This fixed column carries magnets, motor and the upper landing bearing inside the spinning rotor of a levitated vacuum pump, and leads their heat to the cooled base. Heights are from the base's top face, which has a 96 mm bore and is flat out to 120 mm diameter. A 90 mm magnet yoke must be centred below, its top at −8 mm; the stack of 72 mm steel cores, later cast in resin, ends at 122 mm; the bearing, 55 × 10 mm and clamped from above, ends at 141.2 mm. Evenly spaced screws, their first angle counted from X, match the neighbours: six M5 into the base on a 108 mm circle from 15°, four M4 up through the yoke on 80 mm from 75°, and three M3 through the bearing's retainer on 62 mm from 30°. The rotor's bore is 128 mm up to 81 mm, 90 mm from 100 to 133 mm, narrows to 72 mm at 146 mm, and can shift 0.15 mm sideways. Purge nitrogen leaves through the gap between them and must keep chlorine and fluorine compounds out. Allow for 100 W entering at 63 mm; 500 a year.

Heat decides the material. With an 8 mm wall of 6061-T6, 100 W × 63 mm ÷ (167 W/m K × 2,020 mm²) costs 19 K; stainless steel, at 15 W/m K, would cost over 200 K. The column is turned from billet, then drilled and tapped. Black nickel resists the gas and absorbs the rotor's radiated heat.

- Outside: 88 mm, so 1 mm from the rotor. That is safe in a 0.15 mm landing, yet narrow for gas coming back against the purge. The nose tapers with the rotor.
- Bore: 71.91 mm. The heated column drops over the cores until its shoulder meets them at 122 mm, and shrinks tight.
- Resin groove: 100 K of heating would take 0.083 of the 0.09 mm interference, so a 3 mm wide groove keys the resin that holds the cores.
- Bearing seat: 9.8 mm deep, so the bearing stands out 0.2 mm and gets clamped.
- Foot: a spigot fits the base, and a 4 mm recess inside it centres the yoke.

The part in build123d (millimetres):

```python
"""Column."""

from collections import namedtuple
from build123d import *

Ring = namedtuple("Ring", "radius count start")  # a circle of holes
Core = namedtuple("Core", "length poles start pole_w coil_build outside_r")
DOWN = (Align.CENTER, Align.CENTER, Align.MAX)
EDGE, SLIP, SHRINK = 0.5, 0.04, 0.045  # edge break; play of spigots and interference of the cores, on the radius
PITCH = {3: 0.5, 4: 0.7, 5: 0.8, 6: 1, 8: 1.25, 10: 1.5}
TAP_DRILL = {3: 2.5, 4: 3.3, 5: 4.2, 6: 5, 8: 6.8, 10: 8.5}
TAP_DEPTH = {3: 7, 4: 10, 5: 12, 6: 14, 8: 14, 10: 21}
CLEAR = {3: 3.4, 4: 4.5, 5: 5.5, 6: 6.6, 10: 12}
SEAT_R = 48
BELL_R = 45
COLUMN_R, COLUMN_TOP, COLUMN_NOSE_R, COLUMN_FOOT = BELL_R - 1, 141, 35, -12  # the purge leaves through the narrow gap to the rotor
COLUMN_FLANGE_R, COLUMN_FLANGE_T, COLUMN_SCREWS = 59, 10, Ring(54, 6, 15)
CORE_R = 36
YOKE_R = 30.5
CORE_ROOF = 127
CORE_STOP_R = 33.5
COLUMN_BORE = CORE_R - SHRINK
KEY_R = CORE_R + 1
KEY_Z = (0, 3)
SENSOR = Core(4, 4, 0, 6, 2.5, COLUMN_BORE + 0.025)
SENSOR_Z = (6, 120)
CORE_TOP = SENSOR_Z[1] + SENSOR.length / 2
UPPER_BEARING = (35, 55, 10)
NIP = 0.2  # the outer rings stand out of their seats, so that the retainers clamp them
UPPER_SEAT_Z = COLUMN_TOP + NIP - UPPER_BEARING[2]
UPPER_RETAINER_SCREWS = Ring(31, 3, 30)
YOKE_TOP = -8
AXIAL_R = 45
YOKE_SCREWS = Ring(40, 4, 75)


def around(ring, z=0):
    return [Rot(0, 0, ring.start + 360 / ring.count * i) * Pos(ring.radius, 0, z) for i in range(ring.count)]


def under(ring, z=0):
    return [place * Rot(180, 0, 0) for place in around(ring, z)]


def section(*corners):
    """Half section of a turned piece. A corner is (r, z), or (r, z, chamfer or fillet, size)."""
    with BuildSketch(Plane.XZ) as sketch:
        Polygon(*[corner[:2] for corner in corners], align=None)
        for r, z, blend, size in (corner for corner in corners if len(corner) > 2):
            blend(sketch.vertices().sort_by_distance((r, z))[0], size)
    return sketch.sketch


def band(r0, r1, z0, z1):
    return section((r0, z0), (r1, z0), (r1, z1), (r0, z1))


def drill(places, d, depth):
    with Locations(*places):
        Cylinder(d / 2, depth, align=DOWN, mode=Mode.SUBTRACT)


def tap(places, size):
    drill(places, size, TAP_DEPTH[size])
    drill(places, TAP_DRILL[size], TAP_DEPTH[size] + 3 * PITCH[size])


seat_r, seat_z = UPPER_BEARING[1] / 2, UPPER_SEAT_Z
with BuildPart() as column:
    revolve(section((AXIAL_R + SLIP, COLUMN_FOOT), (SEAT_R - SLIP, COLUMN_FOOT, chamfer, EDGE), (SEAT_R - SLIP, 0), (COLUMN_FLANGE_R, 0),
                    (COLUMN_FLANGE_R, COLUMN_FLANGE_T, chamfer, EDGE), (COLUMN_R, COLUMN_FLANGE_T, fillet, 3), (COLUMN_R, seat_z),
                    (COLUMN_NOSE_R, COLUMN_TOP), (seat_r, COLUMN_TOP, chamfer, EDGE), (seat_r, seat_z), (seat_r - 2.5, seat_z), (seat_r - 2.5, CORE_ROOF),
                    (CORE_STOP_R, CORE_ROOF, fillet, 1), (CORE_STOP_R, CORE_TOP), (COLUMN_BORE, CORE_TOP), (COLUMN_BORE, YOKE_TOP, chamfer, EDGE),
                    (AXIAL_R + SLIP, YOKE_TOP)))
    revolve(band(YOKE_R, KEY_R, *KEY_Z), mode=Mode.SUBTRACT)
    drill(around(COLUMN_SCREWS, COLUMN_FLANGE_T), CLEAR[5], COLUMN_FLANGE_T)
    tap(around(UPPER_RETAINER_SCREWS, COLUMN_TOP), 3)
    tap(under(YOKE_SCREWS, YOKE_TOP), 4)

result = column.part
```
